A coil spring presses a robot's brush deck to the floor. It surrounds a 10 mm steel pin, and one seat at each end must keep it centred; the same part serves both ends, so 400 are needed a year.

- Spring: 32 mm outside, 2.5 mm wire, 71 mm long at rest and about 25 mm when solid. It pushes with 53 to 103 N.
- In use it shortens by 30 mm. The seats must stop it before it gets shorter than 30 mm.
- One seat slides along the pin and rests on a plate with a slot 10.6 mm wide. The slot's far end can lie 13.8 mm from the pin's axis.
- The other seat bears on the flat end of a 20 mm rod.
- Damp; no lubrication.

Acetal slides on a dry steel pin and doesn't corrode, and this is a plain round shape, so I turn it from bar. A mould would be hard to repay at 400 a year.

The bore is 10.5 mm, a free fit on the pin. A 26 mm spigot fills the spring's 27 mm inside with 0.5 mm all round, and a 1 mm chamfer leads the coils on. The flange is 32 mm across, as wide as the spring. Its 16 mm radius also covers the slot's far end by 2.2 mm, so the seat can't drop in.

The length does a second job. Each spigot stands 17 mm above its 3 mm flange, so the two meet when the spring is 34 mm long. That allows 37 mm of travel, 7 mm more than is used, and stops about 9 mm before the coils close.

CAD program (CadQuery, mm):

```python
"""Spring seat. One at each end centres the deck's spring on the lift pin."""

import cadquery as cq

LIFT_PIN = 10
DECK_SPRING_D = 32
DECK_SPRING_WIRE = 2.5
SEAT_T = 3
SEAT_H = 20

SEAT_BORE, SEAT_SPIGOT = LIFT_PIN + 0.5, DECK_SPRING_D - 2 * DECK_SPRING_WIRE - 1

result = (
    cq.Workplane("XY")
    .circle(DECK_SPRING_D / 2)
    .extrude(SEAT_T)
    .union(
        cq.Workplane("XY")
        .circle(SEAT_SPIGOT / 2)
        .extrude(SEAT_H)
        .faces(">Z")
        .chamfer(1)
    )
    .faces(">Z")
    .workplane(origin=(0, 0, SEAT_H))
    .hole(SEAT_BORE)
)
```
